Wanted: a spacer between the roots of a quadcopter's four arms, to stop them swinging in plan when a knock overcomes their clamp.
- Datum: body centre, in mm. Each arm's axis runs inward from (±141, ±117) at 33° to the x axis.
- The root is a wedge: half-width 7.5 at 141 from the motor, tapering to a point at 178, with the tip rounded to R3.8.
- Two M3 screws in 3.2 holes hold each arm, at 141 and 156.
- The arms are 6 thick, between two plates that must seat on them alone.
- Four M3 board screws on a 30.5 square come up through this part into the upper plate. Their heads, 3 high, stay between the plates.
- Motor torque on an arm reaches 0.43 N m.
- 400 a year.

The two plates must close on the arms, so the key has to be thinner than 6 mm. At 1.5 mm it leaves another 1.5 mm under the 3 mm screw heads. The board screws hold it up against the upper plate, so it needs no fixings of its own.

Its edge follows both flanks of each root with a gap of 0.2 mm. When an arm's two screws take up their play of 0.1 mm, the arm turns by 0.1/7.5, or 0.76°. The flank beside the rounded tip, with a lever of 10.2 mm about their middle, then closes 0.14 mm of that gap. The screws therefore bear first, and the key catches the arm when each of them has given about 0.05 mm more. So as drawn the key misses its purpose: the screws take the knock, not the key. The gap (KEY_PLAY) must come down to 0.1 mm, which the flank closes after a turn of 0.1/10.2, or 0.56°, before the screws bear. If the key took the full motor torque alone, that would be only about 42 N on the flank.

I mill it from 7075-T6 sheet. The centre does no work and is cut out, which leaves narrow rails between broader pads round the four screws.

CAD program (CadQuery, mm):

```python
"""Arm key. It is thinner than the arms and hangs on the stack screws, so that the plates seat on the arm roots alone."""

import math

import cadquery as cq

M3_CLEAR = 3.2
MOTOR_X, MOTOR_Y = 141, 117
ROTORS = {"front left": (1, -1, -1, -19), "front right": (-1, -1, 1, 199), "rear right": (-1, 1, -1, 177), "rear left": (1, 1, 1, 6)}
KEY_T = 1.5
ARM_ANGLE, ARM_W = 33, 12.5
ARM_EDGE = [(35.5, 0, 3), (26, 8.5, 20), (15, 12.3, 4), (10, 15.5, 4), (1, 12, 6), (-9, 15.5, 5), (-19, 9, 12), (-34, ARM_W / 2, 40), (-126, ARM_W / 2, 30), (-141, 7.5, 20), (-178, 0, 3.8)]
KEY_EDGE = [(0, -32, 4), (7, -38, 1.5), (7, -30, 1), (18, -33, 1), (19, -12, 3), (16, -8, 3), (16, 8, 3), (19, 12, 3), (18, 33, 1), (7, 30, 1), (7, 38, 1.5), (0, 32, 4)]
KEY_WINDOW, KEY_PLAY = [(11, -24, 4), (11.5, -13, 3), (13.5, -9, 3), (13.5, 9, 3), (11.5, 13, 3), (11, 24, 4)], 0.2
STACK = 30.5


def at_motor(sx, sy, z):
    return cq.Location((sx * MOTOR_X, sy * MOTOR_Y, z), (0, 0, 1), 90 + sx * (sy * ARM_ANGLE - 90))


CORNERS = [(sx, sy) for sx, sy, _, _ in ROTORS.values()]


def outline(corners):
    """Closed polyline through (x, y, radius) corners, each rounded to its own radius."""
    points = [cq.Vector(x, y) for x, y, _ in corners]
    arcs = []
    for i, (_, _, r) in enumerate(corners):
        p = points[i]
        back = (points[i - 1] - p).normalized()
        ahead = (points(i + 1) if callable(points) else points[(i + 1) % len(points)]) - p
        ahead = ahead.normalized()
        half = back.getAngle(ahead) / 2
        reach = r / math.tan(half)
        middle = p + (back + ahead).normalized() * (r / math.sin(half) - r)
        arcs.append((p + back * reach, middle, p + ahead * reach))

    last = arcs[-1][2]
    sketch = cq.Workplane("XY").moveTo(last.x, last.y)
    for start, middle, end in arcs:
        sketch = sketch.lineTo(start.x, start.y).threePointArc((middle.x, middle.y), (end.x, end.y))
    return sketch.close()


def symmetric(half):
    return outline(half + [(-x, y, r) for x, y, r in half[::-1] if x])


def arm_outline():
    return outline(ARM_EDGE + [(x, -y, r) for x, y, r in ARM_EDGE[::-1] if y])


root = arm_outline().offset2D(KEY_PLAY).extrude(KEY_T).val()
part = symmetric(KEY_EDGE).extrude(KEY_T)
for sx, sy in CORNERS:
    part = part.cut(cq.Workplane(obj=root.moved(at_motor(sx, sy, 0))))
part = part.cut(symmetric(KEY_WINDOW).extrude(KEY_T))
part = part.cut(cq.Workplane("XY").rarray(STACK, STACK, 2, 2).circle(M3_CLEAR / 2).extrude(KEY_T))

result = part
```
